Two cable runs in a surgical robot's head turn a corner over a pair of small pulleys, and a spring has to keep them tight through a carrier that slides up and down. The pulleys are 9.6 mm across, 8 mm at the groove, and 2.44 mm wide together, on a 2.5 × 6 mm pin, which is the datum. The 0.45 mm cables arrive level from one side and leave straight down on the other, 4.2 mm from the pin, parting slightly on the level side. The carrier slides in a close slot in an aluminium block, between a floor 10 mm below the pin and a plate 11.5 mm above, and needs 1 mm of travel each way. An M3 screw from above pulls it up with 80 N, so each run carries 40 N. It must run dry. Twelve a year.

The level runs push the carrier sideways with 80 N while it slides, so I make it of brass, which runs dry against aluminium. Bare, it still drags too much: at a friction of 0.3 it rises only once the runs' sum has fallen to 80 / 1.3 = 62 N, which is 31 N in each instead of 40, and at the drives' peak, which sets the runs 62 N apart, one goes slack. So once it is milled, its sides and ends get a bonded dry PTFE film, 0.01 mm thick, for which the slot's 0.04 mm of play on each side leaves room; the pin's hole and the thread are masked. At a friction of 0.1 the sum is then at least 80 / 1.1 = 73 N while the spring pulls with its full 80 N. The spring loses 27 N for each millimetre that the carrier rises as the runs bed in, and below 62 × 1.1 = 68 N one run again goes slack at the peak, so the screw must be tightened again before the carrier has risen (80 − 68) / 27 = 0.4 mm. The screw's head rises with the carrier, so the rise can be measured there. At twelve a year it is milled.

It is 6 mm wide, so the slot's walls keep the pin in. A window 2.55 mm wide leaves the pulleys 0.11 mm of side play between two cheeks of 1.7 mm. The pin carries √(80² + 80²) = 113 N, or 113 / (2 × 1.7 × 2.5) = 13 MPa on the cheeks. On the level side the window widens to 3.1 mm, where the runs part.

On the other side the body stops 3.5 mm from the pin, so the descending cables pass 0.5 mm outside it. The height runs from 9 mm below the pin to 10.5 above, which gives the 1 mm of travel at both ends. The 5.2 mm bridge over the window takes the M3 thread. Rounded ends of 2.6 mm radius follow the slot.

The model, in build123d:

```python
"""Pulley yoke. A stirrup round a pair of guide pulleys; its origin is on their pin. Its spring sets the sum of both runs at 80 N, and loses 27 N for each
millimetre that the yoke rises as they bed in, so the screw is tightened again before the yoke has risen 0.4 mm. Their difference, which is the drive, does not move it. At the drives' peak of 200 N mm they carry 71 and 9 N.

Once milled, its sides and ends get a bonded dry PTFE film, 0.01 mm thick, with the pin's hole and the thread masked; bare, it drags until one run goes slack at that peak."""

import math
from build123d import *

METRIC = {1.6: (0.35, 1.8, 3.5, 3, 1.6, 1.5), 2: (0.4, 2.4, 4.3, 3.8, 2, 1.5), 2.5: (0.45, 2.9, 5, 4.5, 2.5, 2), 3: (0.5, 3.4, 6, 5.5, 3, 2.5),
          4: (0.7, 4.5, 8, 7, 4, 3), 5: (0.8, 5.5, 9.5, 8.5, 5, 4), 6: (1, 6.6, 11, 10, 6, 5)}
DRILL_POINT = 140
FIT = 0.02  # a dowel's hole is this much under where it is pressed in, and over where it locates
DOWN = (0, 0, -1)
BACK = (0, 1, 0)
PLATE_T = 4
FLOOR_V = 152
GUIDE_BLOCK = (24, 26, 21.5)
GUIDE_V = 166
GUIDE_D = 9.6
GUIDE_PIN = 2.5
YOKE_X = (-3.5, 5.3)
YOKE_W = 6
YOKE_R = 2.6
YOKE_WINDOW = (2.55, 10.6)
YOKE_TRAVEL = 1
SPRING_PLATE_V = FLOOR_V + PLATE_T + GUIDE_BLOCK[2]
YOKE_MOUTH = (2.5, 3.1)  # from where the window is wider, and how wide: the runs part toward their capstan
YOKE_Z = (FLOOR_V + PLATE_T + YOKE_TRAVEL - GUIDE_V, SPRING_PLATE_V - YOKE_TRAVEL - GUIDE_V)
ROOT_R = 0.5


def sink(spots, way, *profile):
    """Cuts a round hole at each spot. The profile is (diameter, depth) from the mouth inward."""
    tool = Solid.revolve(Face(Wire.make_polygon([(0, 0, 0), *((d / 2, 0, depth) for d, depth in profile)] + [(0, 0, profile[-1][1])] * (profile[-1][0] > 0))), 360, Axis.Z)
    add([Plane(origin=spot, z_dir=way).location * tool for spot in spots], mode=Mode.SUBTRACT)


def point_of(d, angle=DRILL_POINT):
    return d / 2 / math.tan(math.radians(angle / 2))


def drill(spots, way, d, depth):
    sink(spots, way, (d, 0), (d, depth))


def tap(spots, way, m, depth, through=False):
    pitch = METRIC[m][0]
    core, drilled = m - pitch, depth + 3 * pitch
    sink(spots, way, (m, 0), (m, depth), *([] if through else [(core, depth), (core, drilled), (0, drilled + point_of(core))]))


def yoke_plan(play=0):
    with BuildSketch() as plan:
        with Locations((sum(YOKE_X) / 2, 0)):
            RectangleRounded(YOKE_X[1] - YOKE_X[0] + 2 * play, YOKE_W + 2 * play, YOKE_R + play)
    return plan.sketch


with BuildPart() as p:
    extrude(Plane.XY.offset(YOKE_Z[0]) * yoke_plan(), amount=YOKE_Z[1] - YOKE_Z[0])
    with BuildSketch(Plane.YZ):
        RectangleRounded(*YOKE_WINDOW, ROOT_R)
    extrude(amount=GUIDE_D, both=True, mode=Mode.SUBTRACT)
    with BuildSketch(Plane.YZ.offset(YOKE_MOUTH[0])):
        RectangleRounded(YOKE_MOUTH[1], YOKE_WINDOW[1], ROOT_R)
    extrude(amount=GUIDE_D, mode=Mode.SUBTRACT)
    drill([(0, -YOKE_W / 2, 0)], BACK, GUIDE_PIN + FIT, YOKE_W)
    tap([(0, 0, YOKE_Z[1])], DOWN, 3, 5.3)

result = p.part
```
